- Locks a turntable's frame for loading and transport; turned in and out by hand, without tools.
- Datum: the holding block's nose, z = 0, z toward the hand.
- Block: 12 mm reamed bore from z = 0 to 28, M16 x 2 thread from z = 34 to its end face at z = 70.
- A 4 mm dog at z = 27, the point of a grub screw that is fitted after the pin, reaches to 4.75 mm from the axis. The pin must be caught by it when fully out, so that it can't be lost.
- Bush in the moving frame: 12.5 mm bore, 14 mm long, starting 6 mm in front of the nose. It may stand slightly off the axis. Out, the pin must not pass the nose; in, it must enter the bush by about 10 mm.
- Load: 1,500 N sideways in the bush, if a motor drives against the lock.
- Indoors, bare hands. 120 a year.

A gap of 6 mm plus 10 mm in the bush makes 16 mm of travel: eight turns of the thread. The knob's face is 86 mm from the tip, so it meets the block just as the pin is home.

The shank is 11.97 mm, and its first 3 mm taper to find a bush that is slightly off line. The block's M16 x 2 thread leaves a 14 mm bore, so the shank passes through it on assembly.

The dog runs in a neck 9 mm across and 22 long: 16 of travel, 4 for the dog and 2 to spare. The neck is also the weakest section. With the pin home it starts 9 mm behind the nose. At most 1,500 N x 16 mm = 24 N m bends it: 24,000 / (π x 9³ / 32) = 335 MPa. That is about where normalised C45 yields, so the pin is 42CrMo4.

The pin is turned in one piece with its knob, 22 mm across and 16 long with a rounded rim, then nickel plated against damp hands.

The part in CadQuery (millimetres):

```python
"""Lock pin."""

import cadquery as cq

LEAD_IN = 0.5  # chamfer on turned and milled edges
ROOT = 0.4  # radius in turned corners
SLIP = 0.03  # play of a pilot, off the shaft
LOCK_L = 70
LOCK_STOP_AT = 27
PIN_D, PIN_THREAD, PIN_PITCH, PIN_TRAVEL, KNOB_D, KNOB_L = 12, 16, 2, 16, 22, 16
PIN_NECK_D = 9
PIN_NECK_L = 22
DOG_D = 4

LOCK_THREAD_DEPTH = 36
KNOB_AT = LOCK_L + PIN_TRAVEL
PIN_THREAD_AT = (KNOB_AT - LOCK_THREAD_DEPTH + 2, KNOB_AT - 2 * PIN_PITCH)
PIN_NECK_AT = (LOCK_STOP_AT - DOG_D / 2, LOCK_STOP_AT - DOG_D / 2 + PIN_NECK_L)
KNOB_ROUND = 2


def lock_pin_profile():
    r, thread, core = (PIN_D - SLIP) / 2, PIN_THREAD / 2, PIN_THREAD / 2 - 1.5
    (start, end), (first, last) = PIN_THREAD_AT, PIN_NECK_AT
    knob, top = KNOB_D / 2, KNOB_AT + KNOB_L
    return (
        cq.Workplane("XZ")
        .moveTo(0, 0)
        .lineTo(r - 1, 0)
        .lineTo(r, 3)
        # neck
        .lineTo(r, first)
        .lineTo(PIN_NECK_D / 2, first)
        .lineTo(PIN_NECK_D / 2, last)
        .lineTo(r, last)
        # thread
        .lineTo(r, start - ROOT)
        .tangentArcPoint((r + ROOT, start), relative=False)
        .lineTo(core, start)
        .lineTo(thread, start + 1.5)
        .lineTo(thread, end)
        .lineTo(core, end)
        .lineTo(core, KNOB_AT)
        # knob
        .lineTo(knob - LEAD_IN, KNOB_AT)
        .lineTo(knob, KNOB_AT + LEAD_IN)
        .lineTo(knob, top - KNOB_ROUND)
        .tangentArcPoint((knob - KNOB_ROUND, top), relative=False)
        .lineTo(0, top)
        .close()
    )


profile = lock_pin_profile()

result = profile.revolve(360, (0, 0, 0), (0, 1, 0))
```
